- The wheel takes a motor pinion's drive and passes it to the slim input shaft of a robot's wrist gearing.
- Datum: the shoulder on that shaft; distances run toward the motor.
- Shaft: 12 mm, ending at 12, with an M4 thread in its end. Its key is 4 mm wide and stands 1.6 mm high.
- Pinion: 21 straight teeth, module 1, 20°, from 4 to 20, centre distance 31.5 mm.
- Space: a 45.5 mm bore, closed by a wall at 19. The end screw's head and washer, 15 mm across and 5.2 mm high, must fit too.
- Peak torque 7.4 N·m, both ways; up to 2,500 rpm in oil.
- No grinding of tooth flanks.
- Need: 4,500 a year, three to a robot.

The teeth reach to 18 mm, close to the motor, where they bend its shaft least. The wheel's own shaft stops at 12 mm, so the end screw hides inside the wheel. A recess 17 mm wide and 5.5 mm deep takes its head and washer, and the wheel's face at 18 mm clears the wall by 1 mm.

The centre distance gives 42 teeth and a 44 mm tip circle, which fits the 45.5 mm bore. The teeth are 10 mm wide, from 8 to 18 mm, within the pinion's length. They carry 7.4/0.021 = 352 N.

A 22 mm hub fills the 8 mm back to the shoulder. The 12 mm bore is 12.5 mm long, half a millimetre more than the shaft, so the screw pulls the hub tight. Over the keyway 3.2 mm of wall remains.

The wheel is turned, broached and hobbed from 16MnCr5 and case hardened. Its bore is then ground to run true.

CAD program (CadQuery, mm):

```python
"""Wrist wheel. z = 0 is its toothed face toward the motor, 18 mm from the shoulder; z runs toward the shoulder."""

import math
import cadquery as cq


def teeth_gap(module, count, start, end):
    """The gap on +x between two involute spur teeth about z, 20 degrees."""
    pitch = module * count / 2
    backlash = 0.05 * module
    base, root, beyond = pitch * math.cos(math.radians(20)), pitch - 1.25 * module, pitch + 1.1 * module

    def flank(radius):
        roll = math.acos(min(base / radius, 1))
        angle = (math.pi * module / 2 + backlash) / (2 * pitch) + math.tan(roll) - roll - math.tan(math.radians(20)) + math.radians(20)
        return radius * math.cos(angle), radius * math.sin(angle)

    upper = [flank(root + (beyond - root) * (k / 4) ** 2) for k in range(5)]
    lower = [(x, -y) for x, y in reversed(upper)]
    return (
        cq.Workplane("XY", origin=(0, 0, start))
        .moveTo(*upper[0])
        .spline(upper[1:], includeCurrent=True)
        .lineTo(*lower[0])
        .spline(lower[1:], includeCurrent=True)
        .close()
        .extrude(end - start)
    )


KEYS = {11: (4, 1.1), 12: (4, 1.8), 24: (8, 3.3)}  # DIN 6885-1, and the shallow DIN 6885-2 on 11, by shaft: width, depth in the hub

MODULE, COUNT, TEETH_END = 1, 42, 10
TIP_D = MODULE * (COUNT + 2)
WHEEL_BORE, WHEEL_RECESS, WHEEL_LENGTH = 12, 5.5, 18
HUB_D, RECESS_D = 22, 17
EDGE = 0.3


def make_wrist_wheel():
    tip, hub, recess, bore = TIP_D / 2, HUB_D / 2, RECESS_D / 2, WHEEL_BORE / 2

    # Its half section as (radius, place), with a chamfer on each outer corner.
    profile = [
        (tip - EDGE, 0),
        (tip, EDGE),
        (tip, TEETH_END - EDGE),
        (tip - EDGE, TEETH_END),
        (hub, TEETH_END),
        (hub, WHEEL_LENGTH - EDGE),
        (hub - EDGE, WHEEL_LENGTH),
        (bore + EDGE, WHEEL_LENGTH),
        (bore, WHEEL_LENGTH - EDGE),
        (bore, WHEEL_RECESS + EDGE),
        (bore + EDGE, WHEEL_RECESS),
        (recess, WHEEL_RECESS),
        (recess, EDGE),
        (recess + EDGE, 0),
    ]
    wheel = cq.Workplane("XZ").polyline(profile).close().revolve(360, (0, 0, 0), (0, 1, 0))

    width, depth = KEYS[WHEEL_BORE]
    keyway = cq.Workplane("XY").box(bore + depth, width, WHEEL_LENGTH, centered=(False, True, False))

    gap = teeth_gap(MODULE, COUNT, 0, TEETH_END).val()
    gaps = cq.Workplane("XY").polarArray(0, 180 / COUNT, 360, COUNT).eachpoint(lambda loc: gap.moved(loc))

    return wheel.cut(keyway).cut(gaps)


result = make_wrist_wheel()
```
